We need the fixed base of a small robot arm, 800 a year. Datum: centre of the foot on the stand, z up, x to the rear.

It bolts down from above with four M10 on a 180 mm square, between rails 240 mm apart. On top, a rotary drive's output face sits at z = 115: sixteen M4 on Ø77, tightened from below, with a Ø68 pilot 2.8 high. The drive's Ø144 flange turns just above that face. With it turn a stop lug, which sweeps Ø195 from z = 126 up, and a Ø276 skirt, which comes down to z = 138.5.

A loose Ø16 stop pin stands at x = -88 with its foot at z = 54. It leans into two elastic blocks, 20 wide, 23 long and 25 high, topping out at z = 124. The hit is about 10 kN at z = 130.

At the rear, a connector plate 194 mm wide closes the base at x = 212, from z = 20 to 130, with six M4 at y = ±89.

The drive gives 217 N m peak, and the moving arm tilts the face with up to about 270 N m. Wires pass up the middle. Up to 15 kg is fine; keep it cheap. Coolant mist.

The base never moves and may weigh 15 kg, so cast iron is the cheap and stiff choice; it comes out at 12.3 kg. Sand casting with a core gives the drum and the cable box as one hollow piece with 6 mm walls.

The drum is Ø218, which clears the rails by 11 mm a side. Its deck is 12 mm thick under the drive's face. A Ø154 mouth in the foot lets a hand and a key reach the sixteen screws and the wires.

The connector box is 194 mm wide at the rear but narrows to about 146 mm where it joins the drum. At full width it would cover the two rear M10 bolts, which have to go in from above.

The stop pin stands in a socket 7 mm deep. Its buffer pocket is cast in and only finished by milling, since solid iron there would be a heavy lump that freezes last.

The pocket's floor has a 19 × 32 mm slot in which the pin leans, and this opens into the room with the wires: left bare, it would let coolant mist in through the 1.5 mm on either side of the pin. So a plug fills it: closed-cell nitrile foam, 20 × 33 mm with 7 mm corners and 7 mm thick like the floor, with a Ø15 hole for the pin. It is glued into the slot before the elastic blocks go in above it. While the lug holds the pin over, a gap opens behind the pin; it closes when the pin stands up again.

The foot, deck, top and rear face are machined.

The part in CadQuery (millimetres):

```python
"""Base."""

import cadquery as cq
from math import acos, cos, radians, sin, tan

X, Y, Z = cq.Vector(1, 0, 0), cq.Vector(0, 1, 0), cq.Vector(0, 0, 1)
S_FACE = 115
DRAFT = 1.5
STOCK = 2.5
PRINT = 25
LEAD_IN = 0.5
PITCH = {3: 0.5, 4: 0.7, 5: 0.8, 6: 1, 8: 1.25, 10: 1.5, 12: 1.75}
CLEAR = {3: 3.4, 4: 4.5, 5: 5.5, 6: 6.6}
DRILL_POINT = 140

# the reducer: its recess, screws and inner bolt circle (diameter, count)
RECESS, SCREW, INNER = 68, 4, (77, 16)
# the drive
FLANGE, LAND, TUBE = 144, 26, 22
HUB = TUBE + 6
INLET_R = (LAND + 8 + RECESS) // 4
SPIGOT = 3
DOWEL_LENGTH = {3: 8, 4: 10}
LONG_PIPE = 75
INLET_ANGLE = 45
PIPE_HOLE = 8.5
BANJO_STEM = 16
BANJO_HEAD = 10
BANJO_FACE = 7
TIE_SPAN = 50
FOOT, FOOT_HIGH, FOOT_BOLTS, BASE_R, BASE_TOP, BASE_WALL, BASE_MOUTH = 210, 20, 180, 109, 137, 6, 154
HATCH_D = 176
HATCH_DEEP = 6
HATCH_SCREWS = (165, 6)
BOX_HALF, BOX_TOP, BOX_END, BOX_FULL, BOX_NECK, DECK = 97, 130, 212, 140, (60, 64), 12
FOOT_DOWELS, S_ZERO, ZERO_BOSS = [(69, -93), (69, 93)], 165, 7
STOP_R = 88
STOP_D = 16
STOP_FOOT = 54
STOP_BOSS = 124
BUFFER_WIDE, BUFFER_LONG, BUFFER_HIGH, BUFFER_CORNER = 20, 23, 25, 6.5
BASE_EARTH = (50, -44)
EARTH_THREAD = 6.5


def polar(r, angle):
    return r * cos(radians(angle)), r * sin(radians(angle))


def bolts(circle):
    """A bolt circle (diameter, count) that straddles its axes."""
    d, count = circle
    return [polar(d / 2, (180 + 360 * k) / count) for k in range(count)]


def grid(wide, high, centre=(0, 0)):
    return [(centre[0] + a * wide / 2, centre[1] + b * high / 2) for a, b in ((-1, -1), (1, -1), (1, 1), (-1, 1))]


def on_x(x, points):
    return [(x, y, z) for y, z in points]


def on_z(z, points):
    return [(x, y, z) for x, y in points]


def oblong(x0, x1, y0, y1, r=0):
    return [(x0, y0, r), (x1, y0, r), (x1, y1, r), (x0, y1, r)]


def disc(centre, r):
    return oblong(centre[0] - r, centre[0] + r, centre[1] - r, centre[1] + r, r)


def level(z):
    return cq.Plane.named("XY", (0, 0, z))


def bends(corners):
    """For each corner (x, y, radius) of an anticlockwise outline: its place, the ways in and out, and its radius."""
    places = [cq.Vector(x, y, 0) for x, y, _ in corners]
    return [(p, (p - places[k - 1]).normalized(), (places[(k + 1) % len(places)] - p).normalized(), corners[k][2]) for k, p in enumerate(places)]


def inset(corners, by):
    moved = []
    for p, way_in, way_out, r in bends(corners):
        p = p + Z.cross(way_in + way_out) * (by / (1 + way_in.dot(way_out)))
        moved.append((p.x, p.y, r and max(r - (by if way_in.cross(way_out).z > 0 else -by), 1)))
    return moved


def outline(corners, plane):
    """The wire through corners (x, y, radius)."""
    arcs, edges = [], []
    for p, way_in, way_out, r in bends(corners):
        reach = r and r * tan(acos(way_in.dot(way_out)) / 2)
        arcs.append((p - way_in * reach, way_in, p + way_out * reach))
    for k, (start, way, end) in enumerate(arcs):
        if (start - arcs[k - 1][2]).Length > 1e-5:
            edges.append(cq.Edge.makeLine(arcs[k - 1][2], start))
        if (end - start).Length > 1e-5:
            edges.append(cq.Edge.makeTangentArc(start, way, end))
    return cq.Wire.assembleEdges(edges).moved(cq.Location(plane))


def section(corners, plane):
    return cq.Workplane(plane).newObject([outline(corners, plane)]).toPending()


def prism(corners, plane, height):
    return section(corners, plane).extrude(height)


def drafted(corners, z, *heights):
    """A body that narrows from the height z to each of the heights above or below it."""
    levels = [outline(inset(corners, abs(h) * tan(radians(DRAFT))), level(z + h)) for h in sorted((0, *heights))]
    return cq.Workplane(obj=cq.Solid.makeLoft(levels, True)).clean()


def holes(kind, d, depth, at, out):
    """Like holes that open at the points toward out. kind: drill, tap, ream, spot or sink (flat floor, milled or drilled) or seat (a fit, with a lead-in)."""
    pitch = PITCH.get(d, 0)
    r = d / 2
    pilot = (d - {"tap": pitch, "ream": 0.2}.get(kind, 0)) / 2
    drill_depth = depth + {"tap": 2 * pitch, "ream": 1}.get(kind, 0)
    tip = drill_depth + pilot / tan(radians(DRILL_POINT / 2))
    mouth = [(r + LEAD_IN, 0), (r, -LEAD_IN)] if kind == "seat" else [(r, 0)]
    floor = [(0, -depth)] if kind in ("spot", "sink", "seat") else [(0, -tip)]
    core = [(pilot, -depth), (pilot, -drill_depth)] if pilot < r else []
    tool = (
        cq.Workplane("XZ")
        .polyline([(0, 0), *mouth, (r, -depth), *core, *floor])
        .close()
        .revolve(360, (0, 0), (0, 1))
        .val()
    )
    return cq.Compound.makeCompound([tool.moved(cq.Location(cq.Plane(p, normal=out))) for p in at])


def output_seat(face, thickness):
    """What a link has for a reducer's output: a recess and a bore for the cap, a ring of holes, a dowel's hole and the grease inlet's."""
    def at(z, points):
        return [face.toWorldCoords(p) for p in on_z(z, points)]

    return [holes("seat", RECESS, SPIGOT, at(0, CENTRE), Z),
            holes("spot", HUB + 1, thickness, at(-SPIGOT, CENTRE), Z),
            holes("drill", PIPE_HOLE, thickness, at(-SPIGOT, [polar(INLET_R, INLET_ANGLE)]), Z),
            holes("drill", CLEAR[SCREW], thickness + 1, at(0, bolts(INNER)), Z),
            holes("ream", SCREW, DOWEL_LENGTH[SCREW] / 2 + 0.5, at(0, [(INNER[0] / 2, 0)]), Z)]


CENTRE = [(0, 0)]
S_DRIVE = cq.Plane((0, 0, S_FACE), (1, 1, 0), (0, 0, 1))
DECK_LOW, BASE_PARTING = S_FACE - DECK, FOOT_HIGH - 1
BOX_MOUTH = oblong(-83, 83, FOOT_HIGH + 10, BOX_TOP - 9, 6)
PLATE_SCREWS = [(y, z) for y in (-89, 89) for z in (30, 75, 120)]
BASE_TIE = 62
FOOT_HOLES = grid(FOOT_BOLTS, FOOT_BOLTS)
# the drive's grease inlet, piped out through the drum's wall on the +y side
PIPE_END = (0, INLET_R + BANJO_FACE + LONG_PIPE + 1, S_FACE + 0.2 - SPIGOT - BANJO_STEM - BANJO_HEAD / 2)
BUFFER_FLOOR, BUFFER_END = STOP_BOSS - BUFFER_HIGH, STOP_D / 2 + BUFFER_LONG - 0.3
BUFFER_POCKET = [(*p, BUFFER_CORNER) for p in grid(BUFFER_WIDE, 2 * BUFFER_END, (-STOP_R, 0))]
PIN_SLOT = [(*p, BUFFER_CORNER) for p in grid(STOP_D + 3, 2 * STOP_D, (-STOP_R, 0))]  # the pin's slot; a glued foam plug keeps mist out of the wiring room
BASE_HOLES = [
    holes("spot", FLANGE + 3, STOP_BOSS - S_FACE, on_z(STOP_BOSS, CENTRE), Z),
    *output_seat(S_DRIVE, DECK),
    holes("ream", 5, ZERO_BOSS, on_z(BOX_TOP + ZERO_BOSS, [(S_ZERO, 0)]), Z),
    holes("drill", 12, FOOT_HIGH, on_z(0, FOOT_HOLES), -Z),
    holes("spot", HATCH_D, HATCH_DEEP, on_z(0, CENTRE), -Z),
    holes("tap", 4, 9.5, on_z(HATCH_DEEP, bolts(HATCH_SCREWS)), -Z),
    holes("ream", 8, FOOT_HIGH + 0.5, on_z(0, FOOT_DOWELS), -Z),
    holes("tap", 4, 10, on_x(BOX_END, PLATE_SCREWS), X),
    holes("sink", STOP_D + 1.5, 7, on_z(STOP_FOOT + 7, [(-STOP_R, 0)]), Z),
    holes("spot", 22, 1.5, on_z(FOOT_HIGH, FOOT_HOLES), Z),
    holes("spot", 150, 4, on_z(DECK_LOW - 4, CENTRE), -Z),
    holes("tap", 3, 7, on_z(DECK_LOW, [(BASE_TIE, y * TIE_SPAN / 2) for y in (-1, 1)]), -Z),
    holes("tap", 4, EARTH_THREAD, on_z(DECK_LOW, [BASE_EARTH]), -Z),
    holes("drill", PIPE_HOLE, 10, [PIPE_END], Y)]


def box_plan(end):
    """The connector box narrows toward the drum and leaves the foot's rear bolts free."""
    half = [(BOX_NECK[0], -BOX_NECK[1], 0), (BOX_FULL, -BOX_HALF, 40), (end, -BOX_HALF, 0)]
    return half + [(x, -y, r) for x, y, r in half[::-1]]


def is_drum_edge(edge):
    """The drum's rim and the edges where the connector box meets the drum, above the foot."""
    return (edge.geomType() != "LINE"
            and 30 < edge.Center().x < BASE_R + 1
            and edge.BoundingBox().zmax > FOOT_HIGH)


def base_casting():
    well = (
        drafted(disc((0, 0), 100), BASE_TOP + STOCK, S_FACE - BASE_TOP)
        .faces("<Z").edges().fillet(3)
        .cut(drafted(oblong(-BASE_R - 10, STOCK - FLANGE / 2, -BUFFER_END - 13, BUFFER_END + 13, 6), S_FACE, STOP_BOSS - S_FACE))
    )
    buffers = (
        drafted(inset(BUFFER_POCKET, STOCK), STOP_BOSS, STOCK - BUFFER_HIGH)
        .faces("<Z").edges().fillet(3)
    )
    return (
        drafted(box_plan(BOX_END + 5.5), BASE_PARTING, -1, BOX_TOP - BASE_PARTING)
        .faces(">Z").edges("not |Y").fillet(5)
        .union(drafted(disc((0, 0), BASE_R), BASE_PARTING, -BASE_PARTING - STOCK, BASE_TOP + STOCK - BASE_PARTING))
        .edges().filter(is_drum_edge).fillet(4)
        .union(drafted(oblong(-FOOT / 2, FOOT / 2, -FOOT / 2, FOOT / 2, 8), BASE_PARTING, -BASE_PARTING - STOCK, FOOT_HIGH - BASE_PARTING))
        .union(drafted(disc((S_ZERO + 3, 0), 11), BOX_TOP - 1, ZERO_BOSS + STOCK + 1))
        .cut(well)
        .cut(buffers)
    )


def base_core():
    floor, mouth = FOOT_HIGH + BASE_WALL, BASE_MOUTH / 2
    drum = section(
        [(0, -PRINT, 0), (mouth - 1, -PRINT, 0), (mouth, 14, 3), (BASE_R - 21, 14, 0), (BASE_R - BASE_WALL, floor + 2, 4),
         (BASE_R - BASE_WALL - 2, DECK_LOW + 2, 4), (76, DECK_LOW + 2, 0), (72, DECK_LOW - 2, 0), (0, DECK_LOW - 2, 0)],
        cq.Plane.named("XZ"),
    ).revolve(360, (0, 0), (0, 1))
    return (
        drafted([(x, y, r or 8) for x, y, r in inset(box_plan(BOX_END - 7), BASE_WALL)], floor, BOX_TOP - BASE_WALL - floor)
        .faces(">Z").edges().fillet(4)
        .cut(cq.Workplane(level(DECK_LOW - STOCK)).circle(BASE_R - 2).extrude(BASE_TOP - DECK_LOW + STOCK))
        .union(drum)
        .cut(prism(oblong(-BASE_R - 12, 12 - STOP_R, -BUFFER_END - 8, BUFFER_END + 8, 10), level(BUFFER_FLOOR - 7), BUFFER_HIGH))
        .cut(prism(oblong(-BASE_R - 12, 12 - STOP_R, -17, 17, 10), level(STOP_FOOT - 7), 14))
        .union(prism(BOX_MOUTH, cq.Plane.named("YZ", (BOX_END - 20, 0, 0)), 20 + PRINT))
    )


base = (
    base_casting()
    .cut(base_core())
    # the foot, the top and the connector face are milled flat
    .intersect(cq.Workplane().box(2 * BOX_END, 2 * BOX_END, BASE_TOP, centered=(True, True, False)))
    .cut(prism(BUFFER_POCKET, level(BUFFER_FLOOR), BASE_TOP - BUFFER_FLOOR))
    .cut(prism(PIN_SLOT, level(BUFFER_FLOOR - 9), 9))
)
for tool in BASE_HOLES:
    base = base.cut(tool)

result = base
```
